- Joins motor, planetary gear and nose of a cordless impact driver on one axis.
- Datum: the motor's front face; forward is plus.
- Motor: 13 mm boss, 4.5 mm high; two M3 holes, 4 mm deep, 25 mm apart.
- Spindle bearing: 12 x 21 x 5 mm, from +5.5 to +10.5. It brings 200 N of rearward push.
- Ring gear: 43.2 mm outside, six lugs 0.5 mm high and 5 mm wide, from +13.5 to +20.5. Reactions at stall: 2.45 N m here, 0.35 N m from the motor.
- Housing: a 1.7 mm rib with a 37.2 mm bore, its front face at +11.3, with a 4.3 mm notch on the left and on the right.
- Hammer case: 46.6 mm bore with a shoulder at +51.5; an O-ring 44 x 1.5 seals the joint.
- Inside, a 38 mm hammer turns and slides from +38 forward.
- Greased, warm from the motor. 50,000 a year.

The ring gear must neither turn nor creep, so the case is moulded round it in PA6-GF30. Its reaction is 2.45 N m / 21.85 mm = 112 N, or 19 N on each of six lugs: about 5 MPa. A 41 mm bore in front of the 43.2 mm ring traps it lengthwise.

Two 4 mm keys pass this and the motor's 0.35 N m to the housing, at 70 N each. The barrel's rear shoulder at 11.3 mm rests on the rib and takes the push. The bearing's 20.92 mm seat gives a light press fit, and its floor sees about 4 MPa at 200 N. Four ribs and a wall round each motor screw stiffen that seat.

A moulded rim is not round enough for an O-ring joint, so the spigot is turned to 46.5 mm. Its groove, 44.2 mm at the bottom, squeezes the ring from 1.5 to 1.2 mm. The barrel leaves at least 1.5 mm round the hammer.

The model, in FreeCAD:

```python
"""Gear case."""

import math

import FreeCAD as App
import Part
from FreeCAD import Vector

TIGHT = 0.04
MOTOR_X = 59
MOTOR_HOLES = 25
MOTOR_SEAT = 2.5
GEAR_X = 72.5
GEAR_WIDTH = 7
RING_R, RING_LUG, RING_LUGS = 21.6, (0.5, 5), 6
BARREL_R, BARREL_LENGTH, BARREL_BORE = 23.15, 51.5, (20.5, 20.8)
SPIGOT_R, SPIGOT_Z, GLAND_R, GLAND = 23.25, 39, 22.1, (47.6, 49.6)  # the barrel's turned end, and its groove for an O-ring 44 x 1.5
SPIGOT = [(SPIGOT_R + 0.2, SPIGOT_Z), (SPIGOT_R, SPIGOT_Z), (SPIGOT_R, GLAND[0]), (GLAND_R, GLAND[0]), (GLAND_R, GLAND[1]), (SPIGOT_R, GLAND[1]),
          (SPIGOT_R, BARREL_LENGTH - 0.5), (SPIGOT_R - 0.5, BARREL_LENGTH), (BARREL_BORE[1], BARREL_LENGTH)]
SEAT_R, SEAT_TOP, HEAD_ROOM = (9.3, 12.5), 10.5, 3  # the bearing's boss, and the room for a motor screw's head
BEARING = (12, 21, 5)
SPINDLE_X = 64.5


def turned(profile):
    """A profile (radius, z) revolved about Z."""
    points = [Vector(r, 0, z) for r, z in profile]
    face = Part.Face(Part.makePolygon(points + points[:1]))
    return face.revolve(Vector(0, 0, 0), Vector(0, 0, 1), 360)


def block(x0, x1, y0, y1, z0, z1, draft=1):
    """A box that narrows from z0 toward z1."""
    inset = abs(z1 - z0) * math.tan(math.radians(draft))
    (low, a), (high, b) = sorted([(z0, 0), (z1, inset)])
    # a wedge tapers along Y, so it is stood up afterwards
    wedge = Part.makeWedge(x0 + a, low, -y1 + a, -y1 + b, x0 + b,
                           x1 - a, high, -y0 - a, -y0 - b, x1 - b)
    return wedge.rotated(Vector(0, 0, 0), Vector(1, 0, 0), 90)


def spread(shape, start, count):
    """Copies of a shape, evenly spaced about Z from the start angle."""
    return [shape.rotated(Vector(0, 0, 0), Vector(0, 0, 1), start + i * 360 / count) for i in range(count)]


seat = BEARING[1] - 2 * TIGHT

ring_z, floor, (inner, outer) = GEAR_X - MOTOR_X, SPINDLE_X - MOTOR_X, SEAT_R
case = turned([(6.55, 0), (18.3, 0), (18.5, 11.3), (BARREL_R, 11.3), *SPIGOT, (BARREL_BORE[0], ring_z + GEAR_WIDTH), (BARREL_BORE[0], ring_z), (16.5, ring_z),
               (16.3, MOTOR_SEAT), (outer, MOTOR_SEAT), (outer - 0.1, SEAT_TOP), (inner, SEAT_TOP), (inner, MOTOR_SEAT), (6.55, MOTOR_SEAT)])

ribs = spread(block(12, 17, -0.7, 0.7, 2, 9.5), 45, 4)
case = case.fuse(ribs)

# keys into the housing's rib
keys = spread(block(18, 21.3, -2, 2, 11.5, 6), 90, 2)
case = case.fuse(keys)

# a wall round each screw closes the seat's hoop
screw_x = MOTOR_HOLES / 2
wall = Part.makeCone(HEAD_ROOM + 2, HEAD_ROOM + 1.85, SEAT_TOP, Vector(screw_x, 0, 0))
hole = Part.makeCylinder(1.7, MOTOR_SEAT, Vector(screw_x, 0, 0))
head = Part.makeCone(HEAD_ROOM, HEAD_ROOM + 0.1, 9, Vector(screw_x, 0, MOTOR_SEAT))
slot = block(screw_x - 5, screw_x, -2.1, 2.1, MOTOR_SEAT, MOTOR_SEAT + 9, -0.7)
case = case.fuse(spread(wall, 0, 2)).removeSplitter()
for tool in (hole, head, slot):
    case = case.cut(spread(tool, 0, 2))

case = case.cut(
    turned([(0, MOTOR_SEAT), (inner + 0.1, MOTOR_SEAT), (inner + 0.15, floor), (seat / 2, floor), (seat / 2, SEAT_TOP - 0.5), (seat / 2 + 0.3, SEAT_TOP), (0, SEAT_TOP)])
)

# it is moulded round the ring gear
ring = Part.makeCylinder(RING_R, GEAR_WIDTH, Vector(0, 0, ring_z))
lug = Part.makeBox(2 * RING_LUG[0], RING_LUG[1], GEAR_WIDTH, Vector(RING_R - RING_LUG[0], -RING_LUG[1] / 2, ring_z))
ring = ring.fuse(spread(lug, 30, RING_LUGS)).removeSplitter()
corners = [e for e in ring.Edges if e.BoundBox.ZLength > 1 and abs(e.CenterOfMass.y) > 1]
ring = ring.Solids[0].makeFillet(0.2, corners)
case = case.cut(ring).removeSplitter()

result = case
Part.show(result)
```
